This is the bone of a picking arm's first link, which swings level between a shoulder and an elbow 210 mm apart. With x from the shoulder axis toward the elbow, it sits on a 40 mm hub with a 22.96 mm spigot, four M4 threads on a 15.5 mm radius at 45° and a 4 mm dowel at x −15.5; it carries the elbow's 45.96 mm barrel with four M3 screws on a 31 mm radius at 45°, a motor at x 40.2 (three M3 on an 11 mm radius) and a 21 mm countershaft housing at x 114.4 (two M3 at y ±15, through 4.5 mm holes in its flange), both of which slide along x to tension belts. Cover screws pass at x 72 and 146, y ±31, and two 4 mm lines at x 154; the covers leave a radius of 52 mm at the shoulder and 47 mm at the elbow, the load bends the plate by 12 N m at the shoulder and 9 N m at x 72, and 96 are needed yearly.

The arm reaches where it is sent only if shoulder and elbow seats keep their distance and stay parallel, and the belts run true only if motor, countershaft and elbow stand square to one face. One flat plate with both seats, 23 and 46 mm, bored in a single set-up gives that.

The blank is laser-cut from 7.94 mm aluminium 6061-T6. Its outline tapers from a 42 mm radius at the shoulder to 38 mm at the elbow, inside the covers.

Motor and countershaft stand in slots with 3 mm between their end centres. Belts are tensioned by sliding the drives, without a separate tensioner.

A 26 × 30 mm window at x 152 lets the lines down through the plate, and a like one lies at x 80. Beside it, level with the cover screws at x 72, 43 mm of width remains: 9,000 / (43 × 7.94² / 6) = 20 MPa, far below the alloy's strength.

The elbow's and countershaft's M3 threads are cut straight into the plate, so those screws need no nuts. A reamed 4.02 mm hole fits the dowel.

The part in build123d (millimetres):

```python
"""Upper arm plate."""

import math
from collections import namedtuple
from functools import cache
from build123d import *

DOWN = (0, 0, -1)
SIDES = (-1, 1)
ON_BASE = (Align.CENTER, Align.CENTER, Align.MIN)
CUT = Mode.SUBTRACT
SLAB = 7.94
PITCH = {1.6: 0.35, 2: 0.4, 2.5: 0.45, 3: 0.5, 4: 0.7, 5: 0.8, 6: 1, 8: 1.25, 10: 1.5}
CLEAR = {1.6: 1.8, 2: 2.4, 2.5: 3, 3: 3.4, 4: 4.5, 5: 5.5, 6: 6.6, 8: 9}
UPPER_ARM = 210
LINK1_SCREWS = [(x, side * 31) for x in (72, 146) for side in SIDES]
SHOULDER_HUB_R = 15.5
SHOULDER_DOWEL = (4, 12)
PLATE1_W = 72
ELBOW_MOTOR_X, COUNTER_X, ELBOW_MOTOR_SCREW_R, COUNTER_SCREW_Y = 40.2, 114.4, 11, 15  # for belts of 250 and 345
ELBOW_PILOT = 46
ELBOW_BOLT_R = 31
Drilled = namedtuple("Drilled", "at along d depth pitch blind countersink reamed flat", defaults=(0, False, 0, False, False))


def tapped(at, along, d, depth, blind=False, pitch=None):
    return Drilled(at, along, d, depth, pitch or PITCH[d], blind)


def dowel_hole(dowel, at, depth=0):
    """Tight and blind, or a slip fit through a plate of that depth."""
    d, length = dowel
    return Drilled(at, DOWN, d + 0.02 * bool(depth), depth or length / 2 + 1, reamed=True)


def on_circle(radius, count, start=0):
    turns = [math.radians(start + 360 * k / count) for k in range(count)]
    return [(radius * math.cos(turn), radius * math.sin(turn)) for turn in turns]


def facing(at, way):
    """A place whose z points along way."""
    return Plane(at, z_dir=way).location


def rod(d, at, way, length, mode=Mode.ADD):
    with Locations(facing(at, way)):
        Cylinder(d / 2, length, align=ON_BASE, mode=mode)


def drill(holes):
    for hole in holes:
        rod(hole.d, hole.at, hole.along, hole.depth, CUT)
        if hole.blind:
            rod(hole.d - hole.pitch, hole.at, hole.along, hole.depth + 3 * hole.pitch, CUT)
        if hole.reamed:
            rod(hole.d - 0.2, hole.at, hole.along, hole.depth + 0.5, CUT)
            with Locations(facing(hole.at, hole.along) * Pos(0, 0, hole.depth + 0.5)):
                Cone(hole.d / 2 - 0.1, 0.2, 0.25 * hole.d, align=ON_BASE, mode=CUT)
        if hole.countersink:
            with Locations(facing(hole.at, hole.along)):
                Cone(hole.countersink / 2, hole.d / 2, (hole.countersink - hole.d) / 2, align=ON_BASE, mode=CUT)


def oval(start, end, plane=Plane.XY):
    """The outline round two circles (x, radius)."""
    (x0, r0), (x1, r1) = start, end
    lean = math.asin((r0 - r1) / (x1 - x0))
    a, b = [(x + r * math.sin(lean), r * math.cos(lean)) for x, r in (start, end)]
    with BuildSketch(plane) as outline:
        with BuildLine():
            ThreePointArc(a, (x0 - r0, 0), (a[0], -a[1]))
            Line((a[0], -a[1]), (b[0], -b[1]))
            ThreePointArc((b[0], -b[1]), (x1 + r1, 0), b)
            Line(b, a)
        make_face()
    return outline.sketch


PLATE1_BORES = [((0, 0), 23), ((UPPER_ARM, 0), ELBOW_PILOT)]
PLATE1_HOLES = [tapped((UPPER_ARM + x, y, SLAB), DOWN, 3, SLAB) for x, y in on_circle(ELBOW_BOLT_R, 4, 45)]
COUNTER_SCREWS = [(0, side * COUNTER_SCREW_Y) for side in SIDES]
PLATE1_HOLES += [tapped((COUNTER_X + x, y, SLAB), DOWN, 3, SLAB) for x, y in COUNTER_SCREWS] + [dowel_hole(SHOULDER_DOWEL, (-SHOULDER_HUB_R, 0, SLAB), SLAB)]
ELBOW_MOTOR_SCREWS = on_circle(ELBOW_MOTOR_SCREW_R, 3, 90)
TENSION = 3  # between the slots' end centres: the motor slides this far, the countershaft 1.5, as its M3 screws allow in 4.5 mm holes


@cache
def make_upper_arm_plate():
    with BuildPart() as plate:
        with BuildSketch():
            add(oval((0, PLATE1_W / 2 + 6), (UPPER_ARM, PLATE1_W / 2 + 2)))
            for at, d in PLATE1_BORES:
                with Locations(at):
                    Circle(d / 2, mode=CUT)
            with Locations(*on_circle(SHOULDER_HUB_R, 4, 45), *LINK1_SCREWS):
                Circle(CLEAR[4] / 2, mode=CUT)
            with Locations((ELBOW_MOTOR_X, 0)):
                SlotCenterToCenter(TENSION, 9, mode=CUT)
                with Locations(*ELBOW_MOTOR_SCREWS):
                    SlotCenterToCenter(TENSION, CLEAR[3], mode=CUT)
            with Locations((COUNTER_X, 0)):
                SlotCenterToCenter(TENSION, 21.2, mode=CUT)
            with Locations((80, 0), (152, 0)):
                RectangleRounded(26, 30, 8, mode=CUT)
        extrude(amount=SLAB)
        drill(PLATE1_HOLES)
    return plate.part


result = make_upper_arm_plate()
```
